We need a cover for the electronics on a six-rotor drone, 100 a year, with no money for an injection mould. Take the top of the body's bottom plate as z = 0. That plate is about 240 mm wide and 300 mm long, and the cover should follow its edge.

Six 30 mm arm tubes leave the body every 60 degrees from +x, their axes at z = 20. An upper plate reaches a radius of 115 mm at its corners, with screw heads up to z = 45. The flight controller stands in the middle, 50 x 72 mm at most, with its top at z = 62, and holds a satellite receiver that must see the sky. Four posts with M3 threads present their faces at x = ±112.2, y = ±43, z = 4.

The cover comes off for service and carries only wind and handling.

The receiver rules out metal and carbon fibre. ABS sheet, vacuum-formed over a raised tool, suits 100 a year and lets the signals through.

The wall is 1.8 mm. The sides have 3 degrees of draft so that the cover leaves its tool, and the roof's edges are rounded to 10 mm so that the sheet doesn't thin sharply there. Two ridges run fore and aft, up to 10 mm above the trough between them, and stiffen the thin roof. The trough still clears the controller by about 9 mm.

The arches are routed after forming. They are 34 mm wide, which leaves 2 mm on each side of an arm, and they are open at the rim, so the cover lifts straight off.

Four 3.6 mm holes low in the sides meet the posts. They are wider than an M3 screw needs because a formed wall varies. The screws must go in dry, since liquid thread locker cracks ABS.

The part in CadQuery (millimetres):

```python
"""Canopy."""

import math
import cadquery as cq

ARMS = 6
CLAMP_H = 40
POST_Y = 43
POST_W = POST_H = 7.938  # 5/16 in square bar
SEAM = 0.2  # between the canopy's rim and the bottom plate
CANOPY_SCREW_Z = POST_H / 2 - SEAM
CANOPY_RIM_X = 114.5
PLAN = [(0, -150, 260), (66, -142, 28), (121, -83, 15), (118, -67, 25), (CANOPY_RIM_X, -55, 50),
        (CANOPY_RIM_X, 51, 20), (119, 59, 20), (123, 74, 15), (66, 142, 28), (0, 150, 260)]
CANOPY_WALL, CANOPY_DRAFT, CANOPY_EDGE = 1.8, 3, 10
CANOPY_HOLE = 3.6
ARCH_W = 34
ROOF = [(-160, 48, 57, 55, 55, 55, 55), (-130, 52, 65, 63, 66, 62, 60), (-85, 57, 74, 72, 80, 63, 61), (-30, 61, 78, 76, 86, 61, 55),
        (25, 63, 76, 74, 83, 60, 55), (75, 63, 68, 67, 73, 62, 61), (120, 62, 57, 56, 59, 56, 57), (160, 60, 47, 47, 48, 48, 50)]


def rounded(corners, inset=0, z=0):
    """A wire at height z from counterclockwise corners (x, y, radius), moved inwards by inset."""
    arcs = []
    for i, (x, y, radius) in enumerate(corners):
        corner = cq.Vector(x, y, 0)
        back = (cq.Vector(*corners[i - 1][:2], 0) - corner).normalized()
        ahead = (cq.Vector(*corners[(i + 1) % len(corners)][:2], 0) - corner).normalized()
        half = back.getAngle(ahead) / 2
        middle = (back + ahead).normalized()
        centre = corner + middle * (radius / math.sin(half))
        reach = radius / math.tan(half)
        convex = ahead.cross(back).z > 0
        r = radius - inset if convex else radius + inset
        ways = [(corner + back * reach - centre).normalized(), middle * -1, (corner + ahead * reach - centre).normalized()]
        arcs.append([(p.x, p.y) for p in (centre + way * r for way in ways)])
    outline = cq.Workplane("XY", origin=(0, 0, z)).moveTo(*arcs[0][0]).threePointArc(*arcs[0][1:])
    for start, middle, end in arcs[1:]:
        outline = outline.lineTo(*start).threePointArc(middle, end)
    return outline.close().val()


def mirrored(half):
    """A half outline (x >= 0) and its mirror image."""
    return [*half, *[(-c[0], *c[1:]) for c in half[::-1] if c[0]]]


ARM_ANGLES = [360 / ARMS * k for k in range(ARMS)]


def body_outline(inset=0, z=0):
    """The plan of canopy and bottom plate."""
    return rounded(mirrored(PLAN), inset, z)


def roof_line(row, wall):
    """Across the canopy: spine, trough, ridge and scooped flank, on both sides."""
    y, crest, spine, trough, ridge, foot, edge = row
    half = [(0, spine), (14, spine - 0.6 * (spine - trough)), (crest - 28, trough), (crest - 11, trough + 0.5 * (ridge - trough)), (crest, ridge),
            (crest + 11, foot + 0.55 * (ridge - foot)), (crest + 28, foot), (110, edge), (130, edge)]
    points = [(-x, z) for x, z in half[:0:-1]] + half
    parameters = [float(i) for i in range(len(points))]
    line = cq.Edge.makeSpline([cq.Vector(x, y, z) for x, z in points], parameters=parameters)
    if wall:
        ways = [line.tangentAt(p, mode="parameter") for p in parameters]
        line = cq.Edge.makeSpline([cq.Vector(x + wall * t.z, y, z - wall * t.x) for (x, z), t in zip(points, ways)], parameters=parameters)
    return line


def canopy_body(wall=0):
    """The solid skin, standing on z = 0, or with wall the room inside it."""
    sections = []
    for row in ROOF:
        line = roof_line(row, wall)
        a, b = line.startPoint(), line.endPoint()
        corners = [b, cq.Vector(b.x, b.y, -10), cq.Vector(a.x, a.y, -10), a]
        sections.append(cq.Wire.assembleEdges([line, *[cq.Edge.makeLine(p, q) for p, q in zip(corners, corners[1:])]]))
    height = 100
    lean = height * math.tan(math.radians(CANOPY_DRAFT))
    sides = cq.Solid.makeLoft([body_outline(wall), body_outline(wall + lean, height)], True)
    return (
        cq.Workplane(obj=sides)
        .intersect(cq.Workplane(obj=cq.Solid.makeLoft(sections)))
        .edges()
        .filter(lambda e: e.BoundingBox().zmin > 10)
        .fillet(CANOPY_EDGE - wall)
    )


canopy = canopy_body().cut(canopy_body(CANOPY_WALL))

arch = cq.Workplane("YZ").slot2D(CLAMP_H + ARCH_W, ARCH_W, 90).extrude(200, both=True)
for angle in ARM_ANGLES[:3]:
    canopy = canopy.cut(arch.rotate((0, 0, 0), (0, 0, 1), angle))

for y in (-POST_Y, POST_Y):
    canopy = canopy.cut(cq.Workplane("YZ").center(y, CANOPY_SCREW_Z).circle(CANOPY_HOLE / 2).extrude(150, both=True))

result = canopy
```
